Give 205 W to air flowing rearwards (-x), with at least 11.4 l/s available from a 92 mm fan. Datum: socket centre, base underside, mm.

- Heat arrives in ten 6 mm pipe legs at x = -27, -17, -6, 6, 17 and y = ±27.5. They must be soldered after the stack is on.
- The stack stands on a support at z = 38. A fan holder lies on its top at z = 122 and has side walls with inner faces at y = ±45.8.
- The fan's rear face is at x = 24.5. Its 8 mm screw heads stand at y = ±41.25, back to x = 21.8.
- A T30 blade must pass down to nuts at (0, ±35) and (-47, 34).
- A 7.9 mm threaded post enters the top at (-4, 0), and its 1.2 mm thick flange must end level with the top.

Keep it under 300 g. Volume is 30,000 stacks a year.

Copper would weigh about 840 g in this shape, so the fins are 1050 aluminium, 0.3 mm thick and nickel plated for solder. There are 56 at 1.5 mm pitch, which fills the 84 mm height and gives about 0.59 m².

One progressive die makes every fin. Folded flanges set the pitch and lock each fin to the next at three seams a side. Drawn collars round the pipe holes give the solder a wall to hold, with a 0.05 mm gap.

Each hole is drop-shaped. Its tip forms a channel beside the pipe, down which a needle lays solder paste once the stack is on.

The outline follows the neighbours. Side recesses with 5.1 mm corner radii pass the driver to the mid-side nuts. The rear tapers and leaves 5.7 mm from the corner nut's axis. The front corners are cut back, clear of the fan's screw heads. The post's flange sits on the top fin, between the folded edges.

The part in FreeCAD (millimetres):

```python
"""Fin stack. Its z = 0 is the underside of the lowest fin, 38 above the base's underside; x and y count from the socket's centre."""

from math import cos, radians, sin, tan

import FreeCAD as App
import Part
from FreeCAD import Vector

solder_gap = 0.05
pipe_d = 6
pipe_y = 27.5
pipe_seat = pipe_d + 2 * solder_gap
pipe_xs = [-27, -17, -6, 6, 17]
pipe_holes = [(x, side * pipe_y) for x in pipe_xs for side in (-1, 1)]
fin_t = 0.3
fin_pitch = 1.5
fin_count = 56
stack_h = fin_count * fin_pitch  # over the top fin's flanges, on which the holder lies
fin_y, shoulder_x, recess_x, seam_w, lock_w = 44.5, -36.5, 6, 7.5, 0.8
fin_front, fin_front_y = 23, 33
recess_foot, recess_y, recess_r = 4.7, 30.2, 5.1  # a driver up to 9.5 mm thick passes down to the middle nuts, at y = 35
feed_angle, feed_r = 35, 0.9
tail = [(-50, 20.5, 5), (shoulder_x, 38.5, 5)]
seam_xs = [shoulder_x, -recess_x - seam_w, recess_x]
post_x = -4
post_seat = 8


def outline(corners):
    """A face from corners (u, v) or (u, v, radius)."""
    points = [Vector(c[0], c[1], 0) for c in corners]
    runs = []  # per corner, its point or the three points of its arc
    for i, corner in enumerate(corners):
        p = points[i]
        if len(corner) == 2:
            runs.append([p])
            continue
        r = corner[2]
        back = (points[i - 1] - p).normalize()
        ahead = (points[(i + 1) % len(points)] - p).normalize()
        half = back.getAngle(ahead) / 2
        inward = (back + ahead).normalize()
        setback = r / tan(half)
        runs.append([p + back * setback, p + inward * (r / sin(half) - r), p + ahead * setback])
    edges = []
    for run, following in zip(runs, runs[1:] + runs[:1]):
        if len(run) == 3:
            edges.append(Part.Arc(*run).toShape())
        edges.append(Part.makeLine(run[-1], following[0]))
    return Part.Face(Part.Wire(edges))


def both_sides(half):
    """The corners of one side, and their mirror image in v."""
    return half + [(u, -v, *r) for u, v, *r in half[::-1]]


def fin_outline():
    recess = [(-recess_x, fin_y), (-recess_foot, recess_y, recess_r), (recess_foot, recess_y, recess_r), (recess_x, fin_y)]
    return both_sides([*tail, (shoulder_x, fin_y), *recess, (recess_x + seam_w, fin_y), (fin_front, fin_front_y, 3)])


def fin_flanges():  # each lock is two flanges with a plain opening between them
    """Spans along x of the folded edges."""
    return [(x + start, x + start + (seam_w - lock_w) / 2) for x in seam_xs for start in (0, (seam_w + lock_w) / 2)]


def fed_hole(points, d, tip_r=feed_r):
    """Drop-shaped holes. Their tip, to the rear, is the channel down which a needle lays solder paste once the pipe is in."""
    r, angle = d / 2, radians(feed_angle)
    x, y = -r * sin(angle), r * cos(angle)
    tip_x = -(r - tip_r) / sin(angle)  # centre of the tip's rounding
    u, v = tip_x - tip_r * sin(angle), tip_r * cos(angle)
    wire = Part.Wire([
        Part.Arc(Vector(x, -y, 0), Vector(r, 0, 0), Vector(x, y, 0)).toShape(),
        Part.makeLine(Vector(x, y, 0), Vector(u, v, 0)),
        Part.Arc(Vector(u, v, 0), Vector(tip_x - tip_r, 0, 0), Vector(u, -v, 0)).toShape(),
        Part.makeLine(Vector(u, -v, 0), Vector(x, -y, 0)),
    ])
    hole = Part.Face(wire).extrude(Vector(0, 0, stack_h))
    return [hole.translated(Vector(px, py, 0)) for px, py in points]


plate = outline(fin_outline()).extrude(Vector(0, 0, fin_t))
plates = [plate.translated(Vector(0, 0, i * fin_pitch)) for i in range(fin_count)]

collars = fed_hole(pipe_holes, pipe_seat + 2 * fin_t, feed_r + fin_t)
flanges = [
    Part.makeBox(b - a, fin_t, stack_h, Vector(a, y, 0))
    for a, b in fin_flanges()
    for y in (-fin_y, fin_y - fin_t)
]
stack = plates[0].multiFuse(plates[1:] + collars + flanges)
stack = stack.cut(fed_hole(pipe_holes, pipe_seat) + fed_hole([(post_x, 0)], post_seat))

result = stack.removeSplitter()
Part.show(result)
```
